Round a robot's foot a cable loop moves with every turn of the column, and this piece guards one half of it, coming off sideways to lay the loop open; 1,500 are needed a year. From the floor plate and the upright axis, the base has a rim at 95 mm height with an upstand of R425 leaning in at 9.5°, tapped M6 at 106 mm height, 4° and 148° round from the front; the column turns above 305 mm, and the Ø48 cable reaches R364 half-way up and R354 where it rises into the column. The cable inlet, Ø50, is at the rear at 144 mm height, centred on the seam between the halves, and the guard sees spatter and the odd kick.

It carries no load, so 2 mm DC01 sheet will do. The blank is laser-cut and pressed, then trimmed and pierced.

The wall follows the upstand's lean of 9.5° all the way, from R428 at the rim to about R394 at 295 mm. That leaves 10 mm under the turning column, and over 40 mm beside the cable at half height.

At the top a lip turns inward to R362. It stiffens the free edge against kicks and makes the gap under the column a longer way in for spatter, and the rising cable still passes with 8 mm to spare. The bend between wall and lip has an inside radius of 5 mm and is struck a second time to bring the lip flat.

Two 7 mm holes take the M6 screws, which pull the sheet against the raw upstand. The edge stops half a millimetre short of the middle, and the rear one has half of the inlet cut into it.

CAD program (build123d, mm):

```python
"""Near skirt. Each half comes off sideways and lays the cable loop open."""

import math
from typing import NamedTuple
from build123d import *

class Holes(NamedTuple):
    """Like holes that go down from a face. kind: drill, spot (flat bottom), point (ends in the drill's point), ream, fit (reamed down to the point), tap (blind), nut (tapped through) or notch (a cone)."""
    face: Plane
    spots: list
    d: float
    depth: float
    kind: str = "drill"
    fine: float = 0  # the pitch of a fine thread

    @property
    def pitch(self):
        return self.fine or PITCH[self.d]

    @property
    def tap_drill(self):
        return self.d - self.fine if self.fine else TAP_DRILL[self.d]


def polar(r, angle, about=(0, 0)):
    return about[0] + r * math.cos(math.radians(angle)), about[1] + r * math.sin(math.radians(angle))


def rear(x, y=0.0, z=0.0):
    return Plane((x, y, z), (0, 1, 0), (-1, 0, 0))


def near(y, x=0.0, z=0.0):
    """A face that looks along -Y; its x and y are the piece's X and Z."""
    return Plane((x, y, z), (1, 0, 0), (0, -1, 0))


def radial(r, angle, z, rise=0.0, about=(0, 0)):
    """A face that looks away from the Z axis, and up by rise degrees."""
    return Plane((*polar(r, angle, about), z), (*polar(1, angle + 90), 0), (*polar(1, angle), math.tan(math.radians(rise))))


POINT = 0.6  # depth of a 118 degree drill point, in radii
PITCH = {3: 0.5, 4: 0.7, 5: 0.8, 6: 1, 8: 1.25, 10: 1.5, 12: 1.75, 16: 2, 20: 2.5, 24: 3}
TAP_DRILL = {3: 2.5, 4: 3.3, 5: 4.2, 6: 5, 8: 6.8, 10: 8.5, 12: 10.2, 16: 14, 20: 17.5, 24: 21}
BASE_RIM = 95
SKIRT_R, SKIRT_HEIGHT, SKIRT_LEAN, SKIRT_WALL, SKIRT_MOUTH = 428, 200, 9.5, 2, 724
SKIRT_FACES = [radial(SKIRT_R - 11 * math.tan(math.radians(SKIRT_LEAN)), a, BASE_RIM + 11, SKIRT_LEAN) for a in (4, 148, -4, -148)]  # screws
INLET_HEIGHT, INLET_D = 144, 50
SKIRT_SEAM, SKIRT_PLAY = 1, 0.15  # between its two halves, and over the rim
SKIRT_HOLES = [Holes(face.offset(1), [(0, 0)], 7, 5) for face in SKIRT_FACES]
SKIRT_INLET = Holes(rear(-430, 0, INLET_HEIGHT), [(0, 0)], INLET_D, 22, "spot")
CUT = Mode.SUBTRACT


def outline(points):
    """A sketch through corners (x, y) or (x, y, radius)."""
    flat = [p[:2] for p in points]
    clockwise = sum(a[0] * b[1] - b[0] * a[1] for a, b in zip(flat, flat[1:] + flat[:1])) < 0
    with BuildSketch() as sketch:
        Polygon(*(flat[::-1] if clockwise else flat), align=None)
        for x, y, radius in (p for p in points if len(p) == 3):
            fillet(sketch.vertices().sort_by_distance((x, y, 0))[0], radius)
    return sketch.sketch


def spin(points, face=Plane.XY, mode=Mode.ADD, arc=360.0):
    """Revolves a section of (r, z) corners about a face's normal."""
    return revolve(Plane(face.origin, face.x_dir, -face.y_dir) * outline(points), Axis(face.origin, face.z_dir), arc, mode=mode)


def pilot_depth(holes):
    """How deep the drill's full diameter goes under a blind thread or a reamed hole."""
    return holes.depth + (2 * holes.pitch if holes.kind == "tap" else 1)


def drill(*sets):
    tools = []
    for holes in sets:
        sizes = [(holes.d, holes.depth)]
        if holes.kind in ("tap", "ream"):
            sizes.append((holes.tap_drill if holes.kind == "tap" else ream_drill(holes.d), pilot_depth(holes)))
        steps = [p for k, (d, depth) in enumerate(sizes) for p in ((d / 2, 0, -sizes[k - 1][1] * k), (d / 2, 0, -depth))]
        if holes.kind == "notch":
            steps = [(holes.d / 2, 0, 0), (1, 0, 1 - holes.d / 2), (1, 0, -holes.depth)]
        if holes.kind == "fit":
            steps.append((ream_drill(holes.d) / 2, 0, -holes.depth))
        r, _, floor = steps[-1]
        tool = Solid.revolve(Face(Wire.make_polygon([(0, 0, 0), *steps, (0, 0, floor - POINT * r * (holes.kind in ("point", "fit")))])), 360, Axis.Z)
        tools += [holes.face.location * Pos(x, y) * tool for x, y in holes.spots]
    add(tools, mode=CUT)


def ream_drill(d):
    return round(d - (0.2 if d <= 13 else 0.5), 1)


def skirt_radius(z):
    return SKIRT_R - (z - BASE_RIM) * math.tan(math.radians(SKIRT_LEAN))


low, high = BASE_RIM + SKIRT_PLAY, BASE_RIM + SKIRT_HEIGHT
across, up = polar(SKIRT_WALL, SKIRT_LEAN)
with BuildPart() as skirt:
    spin([(skirt_radius(low), low), (skirt_radius(high), high, 3 * SKIRT_WALL + 1), (SKIRT_MOUTH / 2, high), (SKIRT_MOUTH / 2, high - SKIRT_WALL),
          (skirt_radius(high - SKIRT_WALL + up) - across, high - SKIRT_WALL, 2 * SKIRT_WALL + 1), (skirt_radius(low + up) - across, low)])
    split(bisect_by=near(-SKIRT_SEAM / 2))
    drill(*SKIRT_HOLES, SKIRT_INLET)

result = skirt.part
```
